Design the rotating part that breaks the grain in an electric crusher. It turns at 12,000 rpm about the shaft's axis, inside a perforated hoop with an inside diameter of 180 mm that may sit 0.2 mm off centre. The shaft's seat is 9.9 mm in diameter with two flats 8.4 mm apart; flanges of 26 mm clamp the part from both sides. Working torque is 0.6 N m, and a jam brings 3 N m. Grain and grit wear the edges, and owners replace the part themselves, so it should last. Production needs 20,000 a year.

Wear and jams call for hardened spring steel. A flat bar, 175 x 28 x 2 mm, can be blanked, and its bore is cut in the same stroke, which keeps it concentric for balance.

The tips run 2.5 mm from the hoop, more than its 0.2 mm offset, at 110 m/s. Their ends are arcs about the shaft, so the gap is even across the width.

Spinning loads the section at the bore to about 70 MPa: ρω²R²/2 = 47 MPa, times 52 / 35 mm² for the metal lost there. If the clamp slipped in a jam, the flats would see 3,000 / (⅔ x 2 x 2.62²) = 330 MPa at their edges, which hardened steel takes.

Both long edges are bevelled at 30° down to a 0.5 mm land. A worn knife is turned over and used again.

The part in OpenSCAD (millimetres):

```openscad
// Knife.

$fn = 360;

KNIFE_L = 175;
KNIFE_W = 28;
KNIFE_T = 2;
KNIFE_CORNER = 1;
KNIFE_BEVEL = 30;
KNIFE_LAND = 0.5;
KNIFE_BORE = 10;
KNIFE_FLATS = 8.5;

eps = 0.01;

module double_d(d, flats) {
    intersection() {
        circle(d = d);
        square([d + 2 * eps, flats], center = true);
    }
}

run = (KNIFE_T - KNIFE_LAND) / tan(KNIFE_BEVEL);

module bevel() {
    rotate([90, 0, 90])
        linear_extrude(KNIFE_L + 2 * eps, center = true)
            polygon([
                [KNIFE_W / 2 + eps, KNIFE_LAND - eps * tan(KNIFE_BEVEL)],
                [KNIFE_W / 2 + eps, KNIFE_T + eps],
                [KNIFE_W / 2 - run - eps / tan(KNIFE_BEVEL), KNIFE_T + eps]
            ]);
}

module knife() {
    difference() {
        linear_extrude(KNIFE_T)
            difference() {
                // the ends run concentric with the sieve
                offset(r = KNIFE_CORNER)
                    offset(delta = -KNIFE_CORNER)
                        double_d(KNIFE_L, KNIFE_W);
                double_d(KNIFE_BORE, KNIFE_FLATS);
            }
        // both edges are bevelled: a worn knife is turned over
        bevel();
        mirror([0, 1, 0]) bevel();
    }
}

knife();
```
